The lift arms of a tractor's hitch sit on the ends of a cross shaft that rocks 75°. At each end something must fill the space between shaft and arm. Datum: the shoulder where the 70 mm shaft ends.

- Beyond the shoulder the shaft is necked to 51 mm for 20 mm, followed by a 62.5 mm spline that carries the arm
- An end bolt pulls the arm inward, toward the shoulder
- The housing's end face is 0.5 mm inboard of the shoulder: 104 mm across, with a shaft seal in an 80 mm bore
- The shaft must not wander sideways in the housing
- Open to mud and washing; 240 a year

A plain ring answers this. It is 20 mm long, so the end bolt clamps arm, ring and shoulder into one stack.

The bore is 62.6 mm because the ring has to pass over the spline. The outside is 90 mm, larger than the seal's 80 mm bore. The ring therefore overlaps the housing's end face and stops the shaft after 0.5 mm of sideways travel, and it also shields the seal.

It carries no torque, so mild steel is enough, turned from thick tube to waste little metal. The edges are chamfered 0.5 mm.

There is one drawback: nothing on the 51 mm neck centres the ring. The fitter has to hold it central while tightening the bolt.

The model, in CadQuery:

```python
"""Rock collar."""

import cadquery as cq

NECK = {25: (20, 11), 37.5: (30.5, 14), 43.75: (35.6, 16), 62.5: (51, 20), 75: (61, 23)}  # diameter and length of the hob's run-out behind each spline


def make_rock_collar(lead_in=0.5):
    return (
        cq.Workplane("XY")
        .circle(90 / 2)
        .circle(62.6 / 2)
        .extrude(NECK[62.5][1])
        .faces("<Z or >Z")
        .edges()
        .chamfer(lead_in)
    )


result = make_rock_collar()
```
